In our servo motor, twelve coils have to be joined into three phases and a star point, without hand wiring. 12,000 a year.

Positions are from the motor axis, seen from the rear. Each coil ends in two 1 mm pins, at radius 45.4 mm and 4 mm either side of its tooth; the teeth stand every 30° from 90°. The coils of a phase run in parallel. The phase socket has three 1.2 mm tails in a radial row at 315°, at radii 34.3, 38.5 and 42.7 mm, staggered 1.8 mm to alternate sides.

Three thermostats on the coils at 120°, 150° and 180° stand higher than the part's seat and reach out to radius 37.5 mm. Their own socket, 8.6 × 6.8 mm with its long side radial, passes through the part's plane at radius 35 mm, 225°.

The earthed casting lies outside radius 49.8 and inside radius 24.5 mm. Keep 3 mm between live metal and earth. Current is 6.4 A rms, 19 A at peak, at 460 V. The part rests on the coils' insulating end caps, 0.9 mm above the windings, which may reach 140 °C before the thermostats open.

The four nodes are rings by nature, so the part is a ring: epoxy-glass laminate, 1.6 mm thick, 96 mm outside and 63 mm inside. Ordinary FR4 is rated for only about 130 °C, 10 °C short of what the coils may reach, so the laminate is a grade rated for 150 °C. Copper rings for U, V, W and the star point lie in its inner layers, where the laminate insulates them from each other.

All 24 coil pins enter 1.4 mm holes. The 0.4 mm of play lets one board drop over all of them despite the spread of twelve separate teeth. The holes end at radius 46.3 mm, 3.5 mm from the outer casting. The solder pads round them are live too, and the board can shift 0.2 mm on its pins, so the pads may be at most 0.3 mm wide and no copper may pass radius 46.6 mm. That keeps the 3 mm. The three socket tails have 1.5 mm holes, and their stagger puts the hole centres 5.5 mm apart.

Between 108° and 192° the inner edge is cut back to radius 38 mm, so that the thermostats can stand past the board. A notch at 225°, open to the middle, lets their socket through with 0.1 mm on each side. It keeps their low-voltage circuit off the phase copper.

The model, in CadQuery:

```python
"""Connection board, drawn as bare laminate: epoxy-glass, of a grade rated for 150 C. Its four copper rings, U, V, W and star point, which put the four coils of each phase in parallel, are left out."""

import math
import cadquery as cq

FRAME = 114
TEETH = 12
TERMINAL = (45.4, 4)
BOARD_OD, BOARD_ID, BOARD_T, BOARD_RELIEF_R, TERMINAL_HOLE_D, PHASE_HOLE_D = 96, 63, 1.6, 38, 1.4, 1.5
SWITCH_ANGLES = (120, 150, 180)
TOOTH_STEP = 360 / TEETH
PHASES, SENSOR = (3, 4.2, 38.5, 315), (2, 3, 35, 225)
SOCKET_WALL = 1.2
PLUG_PLAY = 0.1
SOCKET_STAGGER = 1.8


def polar(radius, angle):
    return radius * math.cos(math.radians(angle)), radius * math.sin(math.radians(angle))


def turned(point, angle):
    """A corner (x, y) or (x, y, radius), turned about the origin."""
    c, s = polar(1, angle)
    return (point[0] * c - point[1] * s, point[0] * s + point[1] * c, *point[2:])


def plug_size(ways, pitch, wider=0):
    """Length and thickness of a plug's body, grown on every side."""
    return ways * pitch + 2 * wider, pitch + 1.2 + 2 * wider


TOOTH_ANGLES = [90 + TOOTH_STEP * k for k in range(TEETH)]


def pair(point):
    """A place on a tooth, and its mirror image."""
    return [(point[0], side * point[1]) for side in (1, -1)]


TERMINALS = [[turned(place, angle) for place in pair(TERMINAL)] for angle in TOOTH_ANGLES]


def contacts(ways, pitch):
    return [(k - (ways - 1) / 2) * pitch for k in range(ways)]


PHASE_TAILS = [(x, SOCKET_STAGGER * (-1) ** k) for k, x in enumerate(contacts(*PHASES[:2]))]
PHASE_PADS = [turned((PHASES[2] + x, y), PHASES[3]) for x, y in PHASE_TAILS]


def board_blank():
    """A ring, cut back over the thermostats and notched for their socket."""
    first, last = SWITCH_ANGLES[0] - 0.4 * TOOTH_STEP, SWITCH_ANGLES[-1] + 0.4 * TOOTH_STEP
    length, thickness = plug_size(*SENSOR[:2], 2 * PLUG_PLAY + SOCKET_WALL)
    sector = cq.Workplane("XY").polyline([(0, 0), polar(FRAME, first), polar(FRAME, last)]).close().extrude(BOARD_T)
    notch = (
        cq.Workplane("XY")
        .center(SENSOR[2] - 1, 0)
        .rect(length + 2, thickness)
        .extrude(BOARD_T)
        .rotate((0, 0, 0), (0, 0, 1), SENSOR[3])
    )
    opening = (
        cq.Workplane("XY")
        .circle(BOARD_RELIEF_R)
        .extrude(BOARD_T)
        .intersect(sector)
        .union(cq.Workplane("XY").circle(BOARD_ID / 2).extrude(BOARD_T))
        .union(notch)
        .edges("|Z")
        .filter(lambda e: abs(e.Center().y) > 1)
        .fillet(0.8)
    )
    return cq.Workplane("XY").circle(BOARD_OD / 2).extrude(BOARD_T).cut(opening)


board = board_blank()
for places, d in (([place for two in TERMINALS for place in two], TERMINAL_HOLE_D), (PHASE_PADS, PHASE_HOLE_D)):
    board = board.faces(">Z").workplane(origin=(0, 0, 0)).pushPoints(places).hole(d)

result = board
```
